Behind the piston of a 10 mm bore air cylinder, a second piston part must hold a ring magnet (9 × 5 × 2 mm) with its rubber washer (5 × 8 × 0.8 mm), a lip seal (7 × 10 × 2.1 mm) and a split wear ring, 9.92 mm outside, 0.8 mm thick and 1.7 mm wide. The piston's flat back is the datum, with the magnet against it. The rod's 2.46 mm tail passes through and ends at 8.5 mm; its hollow end can be flared to 3.5 mm. A soft bumper strikes the rear face with 0.2 kN, and the flare may pull with 0.3 kN. Only the wear ring and seal may touch the bore. Moving mass should be low, and the yearly need is 20,000.

Aluminium 6061-T6 is light, does not disturb the magnet's field, and turns quickly from bar. The part is 8.5 mm long, so it ends level with the rod's tail.

A 4.9 mm hub, 2.6 mm long, carries the magnet and washer. They measure 2.8 mm free, so the washer is squeezed by 0.2 mm and keeps the magnet from rattling, while the hub itself bears on the piston.

The 9.6 mm body stays 0.2 mm a side off the bore. It has a 7 mm groove for the seal and, nearer the rear, an 8.32 mm groove for the wear ring, 1.8 mm wide; that place gives the ring a longer lever from the rod's guide. A 60° countersink, 3.5 mm wide, takes the flared tail flush, so that nothing stands out toward the bumper.

The part in FreeCAD (millimetres):

```python
"""Magnet holder. Along z from the end of the hub that carries the magnet."""

import math

import FreeCAD as App
import Part
from FreeCAD import Vector

BORE = 10
EDGE = 0.3
SMALL_EDGE = 0.2
TAIL_HOLE = 2.5  # 0.04 wider than the rod's tail
RIVET_D, RIVET_ANGLE = 3.5, 60
PISTON_D = BORE - 0.4
GROOVE_D, GROOVE_W = 7, 2.4
HOLDER_L = 8.5
HUB_L = 2.6
HOLDER_GROOVE_Z, WEAR_GROOVE_Z = 3.2, 6.1
WEAR_T = 0.8
WEAR_PLAY = 0.08  # in the bore, on the diameter
WEAR_GROOVE_D, WEAR_GROOVE_W = BORE - WEAR_PLAY - 2 * WEAR_T, 1.8
MAGNET_BORE = 5
HUB_D = MAGNET_BORE - 0.1

# half section, as (radius, z)
profile = [
    (HUB_D / 2 - SMALL_EDGE, 0),
    (HUB_D / 2, SMALL_EDGE),
    (HUB_D / 2, HUB_L),
    (PISTON_D / 2 - EDGE, HUB_L),
    (PISTON_D / 2, HUB_L + EDGE),
]
# grooves for the seal and the wear ring
for z, d, width in ((HOLDER_GROOVE_Z, GROOVE_D, GROOVE_W), (WEAR_GROOVE_Z, WEAR_GROOVE_D, WEAR_GROOVE_W)):
    profile += [
        (PISTON_D / 2, z),
        (d / 2, z),
        (d / 2, z + width),
        (PISTON_D / 2, z + width),
    ]
profile += [
    (PISTON_D / 2, HOLDER_L - EDGE),
    (PISTON_D / 2 - EDGE, HOLDER_L),
]
# bore with a lead-in, and the countersink for the flared tail
sink_depth = (RIVET_D - TAIL_HOLE) / 2 / math.tan(math.radians(RIVET_ANGLE / 2))
profile += [
    (RIVET_D / 2, HOLDER_L),
    (TAIL_HOLE / 2, HOLDER_L - sink_depth),
    (TAIL_HOLE / 2, EDGE),
    (TAIL_HOLE / 2 + EDGE, 0),
]

points = [Vector(r, 0, z) for r, z in profile]
section = Part.Face(Part.makePolygon(points + points[:1]))
holder = section.revolve(Vector(0, 0, 0), Vector(0, 0, 1), 360)

result = holder
Part.show(result)
```
